Job: close the far end of the last bellows on each digit of a pneumatic glove, and locate that end in its clip. 100,000 a year.

Datum is the outer face of the clip's rear wall, on the bellows' axis, with y positive toward the fingertip.
- The bellows' neck runs from y = 0 to 4.2. It is 6.1 mm inside, soft, with a 0.45 mm wall, and has a hollow bead, 7.1 mm inside, centred at y = 2.4.
- The clip's far wall stands at y = 12.8 to 14.1. It has a 7.2 mm round seat, open to one side through a 6.8 mm mouth.
- On the other side of the datum are the folds, 9.1 mm inside at their roots. They need a guide against bowing, up to 11 mm long.

The air swings between 0.8 bar of vacuum and 1.5 bar. Nothing may leak, and the bellows goes into its clip sideways with this part already in it.

One end seals, the other snaps. In the neck, a 6.5 mm land stretches the 6.1 mm bore, and a 7.5 mm rib fills the bead. Air at 1.5 bar pushes the plug out with only 0.15 x 33 = 5 N, which the rib holds. An 8 mm collar stops the neck's end.

Toward the fingertip a 7.15 mm nose ends at y = 14.5, just through the far wall. It snaps past the 6.8 mm mouth and has 0.05 mm of play in its seat. Toward the folds a guide reaches 10.5 mm and tapers to 5.5 mm.

PP is injection moulded between split halves. A solid plug this thick would sink, so it is cored from both ends: a tapered bore that starts at 2.6 mm through the guide, and 4.5 mm in the nose. A 1.2 mm web between them keeps the air in.

CAD program (CadQuery, mm):

```python
"""Tip plug. Shuts the last bellows; its hollow nose snaps into the tip clip's far wall.

The origin lies on the bellows' axis, 8 mm ahead of the brief's datum: y = 0 here is y = 8 there. +y points to the fingertip in both.
"""

import math
import cadquery as cq

DRAFT = 0.6
END_GAP = 0.2
BELLOWS_WALL = 0.45
NECK_D, NECK_LENGTH, BEAD_D, BEAD_LENGTH, BEAD_FLANK = 7, 4.2, 8, 2, 0.5  # a neck passes its clip's wall, and its bead lies behind it
LINK_LENGTH = 16
SHORT_LENGTH = 10  # the clip on the little finger's middle phalanx, which is 20 long
CLIP_WALL = 1.3
AIR_BORE = 2.6
NECK_STRETCH, COLLAR_LENGTH, COLLAR_PLAY = 0.4, 1.4, 0.1  # a nipple widens the neck by 6%, and stops on its collar
GUIDE_D, GUIDES = 5.5, {LINK_LENGTH: 10.5, SHORT_LENGTH: 6.5}  # by its clip: how far its nose reaches into the folds, to keep them from kicking out
TIP_PLUG_D, TIP_PLUG_NOSE, TIP_PLUG_BORE, TIP_PLUG_WEB = 7.15, 6.5, 4.5, 1.2


def neck_line(inside):
    """A bellows' neck, as (radius, y) from the face of its clip, from its open end to its shoulder."""
    wall, bead = BELLOWS_WALL * inside, -CLIP_WALL - COLLAR_PLAY
    neck, crest, shift = NECK_D / 2 - wall, BEAD_D / 2 - wall, wall * math.tan(math.pi / 8)
    rear, front = bead - BEAD_LENGTH + shift, bead - shift
    return [(neck, -NECK_LENGTH), (neck, rear), (crest, rear + BEAD_FLANK), (crest, front - BEAD_FLANK), (neck, front), (neck, END_GAP + wall)]


def nipple_side(clip=LINK_LENGTH):
    """One half of a nipple, the part that joins two bellows inside a clip; the plug has the same half, turned toward -y. As (radius, y) from the middle outward: a collar, a rib that fills the neck's bead and locks it behind the clip's wall, the sealing land, and the guide."""
    seat = [(r + NECK_STRETCH / 2, clip / 2 + y) for r, y in neck_line(inside=True)[1:]]
    shank, stop, nose = seat[0][0], clip / 2 - NECK_LENGTH - COLLAR_PLAY, clip / 2 + GUIDES[clip]
    collar = [(shank, stop - COLLAR_LENGTH), (BEAD_D / 2, stop - COLLAR_LENGTH + BEAD_FLANK), (BEAD_D / 2, stop), (shank, stop)]
    return [*[(r, y) for r, y in collar if y > 0], *seat, (GUIDE_D / 2, nose), (0, nose)]


def air_way(diameter, start, end):
    """A cored bore along y that widens toward its mouth at end."""
    mouth = diameter / 2 + (end - start) * math.tan(math.radians(DRAFT))
    return (
        cq.Workplane("XY")
        .polyline([(0, start), (diameter / 2, start), (mouth, end), (0, end)])
        .close()
        .revolve(360, (0, 0, 0), (0, 1, 0))
    )


def guide_core(clip=LINK_LENGTH):
    return air_way(AIR_BORE, 0, clip / 2 + GUIDES[clip])


nose, side = TIP_PLUG_D / 2, nipple_side()
profile = [
    *[(r, -y) for r, y in reversed(side)],
    (nose, 0),
    (nose, TIP_PLUG_NOSE - 0.3),
    (nose - 0.3, TIP_PLUG_NOSE),
    (0, TIP_PLUG_NOSE),
]
plug = (
    cq.Workplane("XY")
    .polyline(profile)
    .close()
    .revolve(360, (0, 0, 0), (0, 1, 0))
    .cut(guide_core().rotate((0, 0, 0), (0, 0, 1), 180))
    .faces(">Y")
    .workplane(origin=(0, 0, 0))
    .hole(TIP_PLUG_BORE, TIP_PLUG_NOSE - TIP_PLUG_WEB)
)

result = plug
```
